- Top of a robot's torso frame; carries the neck and the lifting points. 40 a year.
- Datum: the upper edges of two side plates, 72 to 78 mm out, with M4 threads 75 out and 34 fore and aft. A tongue on each rises 10 mm, within 18 of the middle, or 21 with its root radius.
- Outside them lie the shoulder drums, whose tops are at +7.
- Two M8 eye bolts at ±115 mm. The robot weighs 58 kg; allow three times that in a fall, 850 N each.
- The neck's drive hangs below, its axis 8 mm ahead of the middle: 70 across, pilot 44, four M4 threads on a 57 mm circle. An arm 36 wide and 31 long, pointing left, turns 6 mm above its face. It must stop past ±90 degrees, at 36 N·m.
- A collar's two 10 mm feet stand at ±58, beside the neck's axis, at +5.
- Neck cables drop behind the drive.

The neck wants a thin plate and the eye bolts want a stiff beam. I mill both from one 6061 block: a 5 mm floor in a well, with an 18 mm high rim round its front and sides. The well is 128 mm wide, so that the collar's feet fit, and open to the rear, where a 56 mm wide slot lets the cables down.

From the rim two 10 mm thick wings reach out, 1 mm above the shoulder drums. Each ends in a 20 mm boss with 20 mm of M8 thread.

The weakest place is where the pocket for the side plate's tongue thins the wing to 7 mm. At about 55 mm wide that leaves 449 mm³, and 850 N × 33 mm gives 62 MPa, a quarter of yield.

Two holes for 5 mm dowels, 30 mm from the neck's axis, stop its arm. At 36 N·m a dowel takes 1.6 kN.

The model, in build123d:

```python
"""Torso top. A yoke: the neck stands in its well, and its rim ties together two wings that reach over the shoulder modules to the hoist's sockets. The datum, the side plates' upper edges, lies at z = 1130; the front is -y and the left +x."""

import math
from dataclasses import dataclass
from build123d import *

@dataclass(frozen=True)
class Module:
    """One size of joint module. Its mounting face is z = 0, the output points to +z and the bus socket to +x."""

    name: str
    od: float
    length: float  # mounting face to rear face
    plate: float  # thickness of the ring plate that it is screwed to
    pilot: float
    flange: float
    spigot: float  # on the output flange, centres the next link
    dowels: tuple  # through planet carrier, flange and link: diameter, length, circle, count
    seal: float  # outer diameter
    bearing: tuple  # crossed roller: bore, outer diameter, width, rollers' circle
    motor: tuple  # stator diameter, stack, end winding, stator bore, rotor bore
    gears: tuple  # slow and fast stage: outer diameter, module, teeth of the sun and of the ring
    torque: tuple  # motor's lasting; joint's rated and peak, N m
    amps: tuple  # at rated and at peak torque
    rpm: int
    mount: tuple  # screw patterns: thread, length, circle, count
    output: tuple
    ring: tuple
    rear: tuple
    rod: float  # length of the encoder rod
    pad: tuple  # radii of the thermal pad, over the driver's transistors
    flutes: int = 0  # along the drum
    boss: float = 0  # diameter of the bosses round the rear screws, if it has any

    @property
    def case(self):
        """Which housing and rear cover it takes."""
        return "Bossed" if self.boss else self.name

    @property
    def ratio(self):
        return round(math.prod(1 + ring / sun for _, _, sun, ring in self.gears))

    @property
    def board(self):
        """Radius of the driver board."""
        return self.od / 2 - BOARD_INSET

    @property
    def height(self):
        """Of the output face over the mounting face."""
        return self.plate + RUNNING_GAP

    @property
    def seat(self):
        """Depth of the face that the reducer is screwed to."""
        return LIP + self.bearing[2] + REGISTER

    @property
    def rotor_end(self):
        """Depth of the rotor's rear face."""
        return self.length - COVER_HEIGHT - ROTOR_ROOM

    @property
    def stack_front(self):
        """Depth of the stator's shoulder."""
        return self.rotor_end - ROTOR_TAIL - self.motor[1]


SMALL = Module("Small", 70, 52, 5, 44, 30, 6, (3, 20, 18, 2), 38, (25, 41, 8, 32.7), (60, 10, 4.5, 43, 34), ((42, 0.4, 18, 90), (30, 0.35, 18, 72)),
               (0.5, 14, 36), (5.5, 14), 130, (4, 12, 57, 4), (4, 20, 18, 4), (3, 10, 49, 4), (3, 12, 65, 4), 30, (11.5, 19.5))
RUNNING_GAP = 1  # between a ring plate and the link that turns over it
LIP = 2  # holds the output bearing
REGISTER = 2  # length of every centring spigot
ROTOR_TAIL = 3.5
ROTOR_ROOM = 5  # rotor to driver board
STOP_DOWEL = (5, 12)
COVER_HEIGHT = 9
BOARD_INSET = 7
CHAMFER = 0.4
DOWEL_PRESS = 0.02
CLEARANCE = {2: 2.4, 2.5: 2.9, 3: 3.4, 4: 4.5, 5: 5.5, 6: 6.6, 8: 9, 10: 11}
SUNK_HEAD = 2.24  # ISO 10642 head, in thread diameters
TORSO_HALF = 72
TORSO_SIDE = 6
TORSO_DEPTH = 48
TORSO_TOP = 1130
TORSO_EDGE = TORSO_HALF + TORSO_SIDE / 2
TORSO_END_SCREWS = 34
HOIST_X, HOIST_Z, HOIST_THREAD, HOIST_BOSS = 115, 1158, 8, 20  # two eye bolts go in for lifting and for a fall tether, outside the sweep of the head
YOKE_WING, YOKE_TOP, YOKE_FRONT, YOKE_WELL = 1138, 1148, 60, (64, 51)  # the torso top: underside of its wings, top and front of its rim, half width and front of the well for the neck
COLLAR_SCREWS = 58
NECK_Y = -8
NECK_STOPS = (30, 152)
Y = Vector(0, 1, 0)
Z = Vector(0, 0, 1)
FAR = 400  # beyond any piece
BASED = (Align.CENTER, Align.CENTER, Align.MIN)


def at(origin, z=Z, x=None):
    """A place, by where its origin lies and where its z and x axes point."""
    return Location(Plane(origin, x_dir=x, z_dir=z))


def polar(radius, degrees):
    return radius * math.cos(math.radians(degrees)), radius * math.sin(math.radians(degrees))


def circle_of(pattern, z=0.0, start=None):
    """The points of a screw pattern; +x lies midway between two of them."""
    _, _, circle, count = pattern
    return [(*polar(circle / 2, (180 / count if start is None else start) + k * 360 / count), z) for k in range(count)]


def outline(*points):
    with BuildSketch(mode=Mode.PRIVATE) as sketch:
        with BuildLine():
            Polyline(*points, close=True)
        make_face()
    return sketch.sketch


def paddle(radius, length, half):
    """A circle round the origin whose tangents run to a square end at x = length."""
    touch = polar(radius, math.degrees(math.atan2(half, length) + math.acos(radius / math.hypot(length, half))))
    with BuildSketch(mode=Mode.PRIVATE) as sketch:
        with BuildLine():
            Polyline((touch[0], -touch[1]), (length, -half), (length, half), touch)
            ThreePointArc(touch, (-radius, 0), (touch[0], -touch[1]))
        make_face()
    return sketch.sketch


def window(x0, x1, y0, y1, corner=0.0):
    with BuildSketch(mode=Mode.PRIVATE) as sketch:
        with Locations(((x0 + x1) / 2, (y0 + y1) / 2)):
            RectangleRounded(abs(x1 - x0), abs(y1 - y0), corner) if corner else Rectangle(abs(x1 - x0), abs(y1 - y0))
    return sketch.sketch


def bored(places, *section):
    """Cuts a hole of the half section (radius, depth) down from each place."""
    cutter = Solid.revolve(Face(Wire.make_polygon([(0, 0, 0), *((r, 0, -depth) for r, depth in section), (0, 0, -section[-1][1])])), 360, Axis.Z)
    with Locations(*places):
        add(cutter, mode=Mode.SUBTRACT)


def drilled(places, d, depth):
    bored(places, (d / 2, 0), (d / 2, depth))


def reamed(places, d, depth):
    """A hole with a lead-in."""
    bored(places, (d / 2 + CHAMFER, 0), (d / 2, CHAMFER), (d / 2, depth))


def countersunk(places, thread, depth):
    head, hole = SUNK_HEAD * thread / 2, CLEARANCE[thread] / 2
    bored(places, (head, 0), (hole, head - hole), (hole, depth))


def mount_holes(m, seat):
    """What a ring plate needs to take a module's mounting face at seat."""
    reamed([seat * Rot(180, 0, 0)], m.pilot, m.plate)
    countersunk([seat * Pos(p) for p in circle_of(m.mount, m.plate)], m.mount[0], m.plate)


def rounded_outline(*corners):
    """A polygon from corners (x, y, radius)."""
    with BuildSketch(mode=Mode.PRIVATE) as sketch:
        add(outline(*(c[:2] for c in corners)))
        for x, y, radius in corners:
            if radius:
                fillet(sketch.vertices().sort_by_distance((x, y, 0))[0], radius)
    return sketch.sketch


def both_sides(*corners):
    """Corners on the +x side, in order, and their mirror images back again."""
    return (*corners, *((-c[0], *c[1:]) for c in reversed(corners)))


def pairs(points):
    return [(side * x, other) for x, other in points for side in (1, -1)]


def grid(width, height):
    return pairs([(width / 2, height / 2), (width / 2, -height / 2)])


NECK_SEAT = at((0, NECK_Y, TORSO_TOP), Z, Y)
TORSO_OUT = TORSO_HALF + TORSO_SIDE
TORSO_ENDS = grid(2 * TORSO_EDGE, 2 * TORSO_END_SCREWS)
NECK_STOP_POINTS = [Vector(*polar(NECK_STOPS[0], side * NECK_STOPS[1]), TORSO_TOP) + NECK_Y * Y for side in (1, -1)]

floor, (well, front) = TORSO_TOP + SMALL.plate, YOKE_WELL
with BuildPart() as part:
    extrude(Pos(0, 0, TORSO_TOP) * rounded_outline(*both_sides((TORSO_OUT, -YOKE_FRONT, 20), (TORSO_OUT, TORSO_DEPTH, 4))), YOKE_TOP - TORSO_TOP, dir=Z)
    with BuildSketch(Plane.XY.offset(YOKE_WING)) as wings:
        Rectangle(2 * TORSO_OUT, 80)
        with PolarLocations(HOIST_X, 2):
            add(paddle(HOIST_BOSS / 2 + 1, HOIST_X - TORSO_OUT + 1, 30), rotation=180)
        fillet([v for v in wings.vertices() if abs(abs(v.X) - TORSO_OUT) < 0.01 and abs(v.Y) < 30], 10)
    extrude(amount=YOKE_TOP - YOKE_WING)
    for side in (1, -1):
        with Locations((side * HOIST_X, 0, YOKE_TOP)):
            Cylinder(HOIST_BOSS / 2, HOIST_Z - YOKE_TOP, align=BASED)
        extrude(Pos(0, 0, TORSO_TOP) * window(side * (TORSO_HALF - 2), side * (TORSO_OUT + 4), -22, 22, 5.2), 11, dir=Z, mode=Mode.SUBTRACT)  # for the side's tongue
    extrude(Pos(0, 0, floor) * window(-well, well, -front, FAR, 30), FAR, dir=Z, mode=Mode.SUBTRACT)
    extrude(Pos(0, 0, TORSO_TOP) * window(-28, 28, 32, 60, 6), SMALL.plate, dir=Z, mode=Mode.SUBTRACT)  # cable way
    mount_holes(SMALL, NECK_SEAT)
    drilled([(*p, YOKE_TOP) for p in TORSO_ENDS], CLEARANCE[4], YOKE_TOP - TORSO_TOP)
    drilled([(side * COLLAR_SCREWS, NECK_Y, floor) for side in (1, -1)], 3, SMALL.plate)
    drilled([(side * HOIST_X, 0, HOIST_Z) for side in (1, -1)], HOIST_THREAD, HOIST_Z - YOKE_WING)
    reamed([at(p, -Z) for p in NECK_STOP_POINTS], STOP_DOWEL[0] - DOWEL_PRESS, SMALL.plate)

result = part.part
```
